- Job: spreads the load of a levelling screw onto the floor under the steel base of an X-ray gantry.
- Above: an M20 set screw to ISO 4026 with a flat tip 15 mm across, pressing straight down with up to 11 kN.
- Below: hospital screed, good for about 25 MPa.
- The base's underside stands 10 mm over the floor. The pad is pushed in from the side, under a screw that is already fitted.
- After levelling, epoxy is poured round it and it stays there for good.
- Dry room. 120 a year.

The bare screw tip would press on the screed with 11,000 N / 177 mm² = 62 MPa, which is too much. A round plate of 60 mm brings that down to 3.9 MPa. It is round so that nobody has to align it under the base.

The thickness has to suit both bending and the gap. The rim overhangs the tip by 22.5 mm, which gives roughly 3 × 3.9 × 22.5² / 6² = 165 MPa in 6 mm plate. At 4 mm it would be 370 MPa, beyond the yield of S235. At 6 mm the pad still slides into the 10 mm gap, with 4 mm left for the screw.

I have it cut by laser from mild steel plate, with no hole or recess. It needs no paint, because the epoxy encloses it.

The part in OpenSCAD (millimetres):

```openscad
// Jack pad.

$fn = 192;

JACK_PAD = [60, 6];  // diameter, thickness

cylinder(d = JACK_PAD[0], h = JACK_PAD[1]);
```
